- One of four soft mounts from which a drone's camera gimbal hangs. Together they carry about 40 g.
- The rotors shake the airframe at about 85 Hz in hover; less than half of that may reach the camera.
- Datum: the top face of the gimbal's plate.
- Plate: 1.5 mm thick, with a 3.4 mm hole.
- Shelf above: underside at 7 mm, 1.2 mm thick, with a 3.4 mm hole in line.
- A circuit board lies 16 mm above the datum.
- The gimbal is brought up from below, and each mount must then be fixed in the shelf by hand, from above.
- A landing at 3 g puts about 0.3 N on each.
- 0 to 40 °C, outdoors. 200,000 a year.

To pass less than half of 85 Hz, the hung mass must ring well below that. At 45 Hz about 1 / ((85/45)² - 1) = 0.39 gets through, leaving damping aside. For 40 g on four mounts that means a stiffness of about 0.8 N/mm each, which a solid rubber plug would exceed.

So I make a hollow barrel in silicone of 30 Shore A. Its wall is 0.55 mm thick and bulges outward by about 0.5 mm at the middle, so that it bends instead of being squeezed straight. The true frequency is to be tested.

At each end a 3.4 mm neck fills the hole, between a 5.4 mm collar and a 4.8 mm button. The buttons taper, so they squeeze through the holes and then hold by 0.7 mm all round. A 3.5 mm tail on the upper button serves to pull it through. When the button meets the shelf, only 3.5 - 1.2 = 2.3 mm of the tail stands above, too little for fingers, so it is gripped with blunt, flat-nosed tweezers. Its end is 13.1 mm above the plate, clear of the board.

It is moulded round a core pin, and the soft silicone strips off past the bulge.

The model, in CadQuery:

```python
"""Damper. A thin-walled barrel of 30 Shore A with a button at each end: the gimbal rings at 45 Hz on four, half the rotors' speed in hover."""

import math
import cadquery as cq

WALL = 1.2
LINK = 1.5
DAMPER_H = 7
DAMPER_NECK = 3.4
DAMPER_BORE = 2.3
DAMPER_TAIL = 3.5  # by which it is pulled up through the shelf

DAMPER_BULGE = 0.65
BELLY_RADIUS = 4


def turned(below, r, above):
    """An (r, z) outline revolved about z, with a rounded belly between the points below and above."""
    lean = math.atan2(DAMPER_BULGE, DAMPER_H / 2 - 0.9)
    reach = BELLY_RADIUS * math.tan(lean)
    crest, middle = r + DAMPER_BULGE, DAMPER_H / 2
    side, rise = crest - reach * math.sin(lean), reach * math.cos(lean)
    return (
        cq.Workplane("XZ")
        .polyline([*below, (r, 0.9), (side, middle - rise)])
        .threePointArc((crest - BELLY_RADIUS * (1 / math.cos(lean) - 1), middle), (side, middle + rise))
        .polyline([(r, DAMPER_H - 0.9), *above], includeCurrent=True)
        .close()
        .revolve(360, (0, 0, 0), (0, 1, 0))
    )


def damper_hollow(top):
    bore = DAMPER_BORE / 2
    return turned([(0, -LINK - 2.5), (bore, -LINK - 2.5)], bore, [(bore, top), (0, top)])


neck, top = DAMPER_NECK / 2, DAMPER_H + WALL
damper = turned(
    [(0, -LINK - 1.4), (neck, -LINK - 1.4), (2.4, -LINK - 0.5), (2.4, -LINK), (neck, -LINK), (neck, 0), (2.7, 0), (2.7, 0.6)],
    neck,
    [(2.7, DAMPER_H - 0.6), (2.7, DAMPER_H), (neck, DAMPER_H), (neck, top), (2.4, top), (2.4, top + 0.5), (neck, top + 1.4),
     (neck, top + 1.4 + DAMPER_TAIL), (0, top + 1.4 + DAMPER_TAIL)],
).cut(damper_hollow(top + 2 + DAMPER_TAIL))

result = damper
```
